The cover closes a gear pump from below, carries the gears' lower journals and takes the suction pipe. The pump hangs in oil. Datum: the drive shaft's axis on the cover's gear-side face.

- Gear housing: 48 x 34 mm, centred at (-6.3, 0), with two pockets 14.68 mm across.
- Journals: 6.97 mm, at (0, 0) and (-12.6, 0), 11 mm long.
- Dowels: 4 mm, at (-25.3, 0) and (12.7, 0), reaching 7.2 mm in. They must not fall out.
- M4 screws from below: x -21.3 and 8.7, y ±12.
- Suction: inlet to the gears at (-6.3, -8.5); a G1/8 stud, 8 mm long, enters from below.

Pressure on the gear side is up to 30 bar, and each gear presses sideways with up to 240 N. Leakage past the face costs flow. We build 1,500 pumps a year.

Cast iron makes a good plain bearing for steel journals in oil, so the cover needs no bushes. I mill it, bore journal and dowel holes in one set-up so that the gears line up, and grind the gear face flat, since that face is the only seal.

The outline repeats the housing, 48 x 34 mm. The thickness of 14 mm covers the 11 mm journals. It also takes the G1/8 thread, drilled 10.9 mm deep, with 3 mm of iron left above it and a 5 mm passage to the gears. Between that thread and each journal bore 2.2 mm remain.

The journal bores go right through, so oil that seeps along them drains to the tank and does not push on the shaft ends. The dowel holes stop at 8 mm and shut the dowels in.

Even if 30 bar filled both pockets and their ports, about 380 mm2, the lift would be 1,140 N, or 285 N for each M4 screw.

CAD program (build123d, mm):

```python
"""Pump cover, gear side up. The origin lies on the drive shaft's axis at the underside, so the brief's datum, the gear face, is at z = 14."""

from build123d import *

G1_8 = (9.728, 0.907)
M4_CLEAR = 4.5
MODULE = 1
TEETH = 12
SHIFT = 0.3
CENTRES = MODULE * (TEETH + 2 * SHIFT)
JOURNAL_BORE = 7
MESH_X, PORT_Y, PORT_D = -CENTRES / 2, 8.5, 5
JOURNALS = [(0, 0), (-CENTRES, 0)]
PUMP_L, PUMP_W, PUMP_R, COVER_T = 48, 34, 5, 14
PUMP_SCREWS = [(MESH_X + x, y) for x in (-15, 15) for y in (-12, 12)]
DOWELS = [(MESH_X + x, 0) for x in (-19, 19)]
DOWEL_D = 4
DOWEL_DEPTH = 8
G1_8_DEPTH = 9.5
CUT = Mode.SUBTRACT


def tap_drill(thread):
    return round((thread[0] - thread[1]) * 20) / 20


def tapped(thread, depth):
    """A blind tapped hole, drilled 1.5 pitches deeper than its thread."""
    Hole(thread[0] / 2, depth)
    Hole(tap_drill(thread) / 2, depth + 1.5 * thread[1])


def facing(at, way):
    return Plane(at, z_dir=way).location


def pump_plate(t):
    """What gear housing and cover share. In the cover the dowel holes end blind, and shut the dowels in."""
    with BuildSketch() as plan:
        with Locations((MESH_X, 0)):
            RectangleRounded(PUMP_L, PUMP_W, PUMP_R)
        with Locations(*PUMP_SCREWS):
            Circle(M4_CLEAR / 2, mode=CUT)
    extrude(plan.sketch, t)
    with Locations(*[(x, y, t) for x, y in DOWELS]):
        Hole(DOWEL_D / 2, DOWEL_DEPTH)


with BuildPart() as cover:
    pump_plate(COVER_T)
    with Locations(*JOURNALS):
        Hole(JOURNAL_BORE / 2)
    with Locations(facing((MESH_X, -PORT_Y, 0), (0, 0, -1))):
        tapped(G1_8, G1_8_DEPTH)
        Hole(PORT_D / 2)

result = cover.part
```
